A 40 mm air piston needs a cushion on each face, to stop it quietly against flat end covers.

- The piston's hub has a 19.5 mm neck, 1.2 mm long, behind a 21 mm lip; the hub is 2 mm high in all. The cushion must snap on by hand and stay put.
- Piston face to cover is 4 mm at the end of the stroke. The piston is 39.6 mm across.
- Each stop brings 1 J, with 628 N of air force still pushing. In a fault it is 3.65 J, and the hub still must not hit the cover.
- When the stroke starts, air must reach the whole face at once.
- Grease and filtered air, −10 to 60 °C.
- Two in each cylinder, 12,000 a year.

Urethane takes repeated blows, resists grease and stretches over the hub's lip, so the ring is injection moulded in TPU. It parts at the flat face that lies on the piston, with 2° of draft on the outer wall and on the bore above the bead.

It is 34 mm across and 4 mm thick, which puts it 2 mm above the hub. I estimate 0.7 mm of squeeze at 1 J and up to 1.8 mm in the fault case; both need a test.

A bead 1 mm thick with a 19.5 mm bore sits in the hub's 1.2 mm neck. Above it the bore opens to 21.5 mm, clear of the lip, and widens with the draft.

Four notches, 2 mm wide and 0.6 mm deep, cross the striking face from rim to bore. Without them the ring would lie sealed against the cover and keep air off the middle of the piston.

CAD program (CadQuery, mm):

```python
"""Bumper. Origin: the face that lies on the piston. The bead snaps behind the hub's lip."""

import math
import cadquery as cq

BUMPER_D, BUMPER_T, BUMPER_BEAD, BUMPER_RECESS = 34, 4, 1, 21.5  # stands 2 proud of the piston's hub
VENT_COUNT, VENT_W, VENT_DEPTH, DRAFT = 4, 2, 0.6, 2
HUB_NECK = 19.5


def tan(degrees):
    return math.tan(math.radians(degrees))


def half_section(points):
    """A face through (radius, height) points, ready to revolve about Z."""
    return cq.Workplane("XZ").polyline(points).close()


lean = tan(DRAFT)
bumper = half_section([
    (HUB_NECK / 2, 0),
    (BUMPER_D / 2, 0),
    (BUMPER_D / 2 - BUMPER_T * lean, BUMPER_T),
    (BUMPER_RECESS / 2 + (BUMPER_T - BUMPER_BEAD) * lean, BUMPER_T),
    (BUMPER_RECESS / 2, BUMPER_BEAD),
    (HUB_NECK / 2, BUMPER_BEAD),
]).revolve(360, (0, 0, 0), (0, 1, 0))

# vents let the air under the whole face
vents = (
    cq.Workplane("XY", origin=(0, 0, BUMPER_T))
    .polarArray(BUMPER_D / 2, 45, 360, VENT_COUNT)
    .box(BUMPER_D / 2, VENT_W, 2 * VENT_DEPTH)
)
bumper = bumper.cut(vents)

result = bumper
```
